A shaft-mounted gear motor is kept from turning by a rubber-bushed lug, 98 mm from its shaft, and an M10 screw runs through that lug into a threaded plate. The lug stands 20 mm off the plate, and this part fills the gap round the screw. The lug is 30 mm wide there. At the motor's peak of 150 N m the lug pushes sideways with 1.5 kN, in the middle of its 60 mm thickness. Thirty pieces a year, in a dry hall beside stainless conveyor frames.

This is a turned ring of 304, 20 mm long, drilled 11 mm to clear the M10 screw. It needs no coating beside the stainless frame.

The outside diameter is the only free size. At 25 mm it stays inside the 30 mm lug and leaves a 7 mm wall. The sideways push acts 50 mm from the plate and makes 1,530 x 0.05 = 77 N m, which would put 52 MPa of tension on the ring's edge. A well tightened M10 screw presses the ring with about 27 kN, or 68 MPa over its 396 mm². The joint therefore stays closed, and the screw does not bend alone, provided that the lug's rubber bush has a steel sleeve to pass the clamping on. Both ends are faced square and chamfered 0.5 mm.

The part in CadQuery (millimetres):

```python
"""Torque spacer."""

import cadquery as cq

CLEAR = {4: 4.5, 5: 5.5, 6: 6.6, 8: 9, 10: 11, 12: 13.5, 16: 17.5}  # ISO 273 clearance holes
BOSS_D = 25
TORQUE_SPACER_L = 20

length = TORQUE_SPACER_L
bore = CLEAR[10]

result = (
    cq.Workplane("XY")
    .circle(BOSS_D / 2)
    .extrude(length)
    .edges("%CIRCLE")
    .chamfer(0.5)
    .faces(">Z")
    .workplane()
    .hole(bore)
)
```
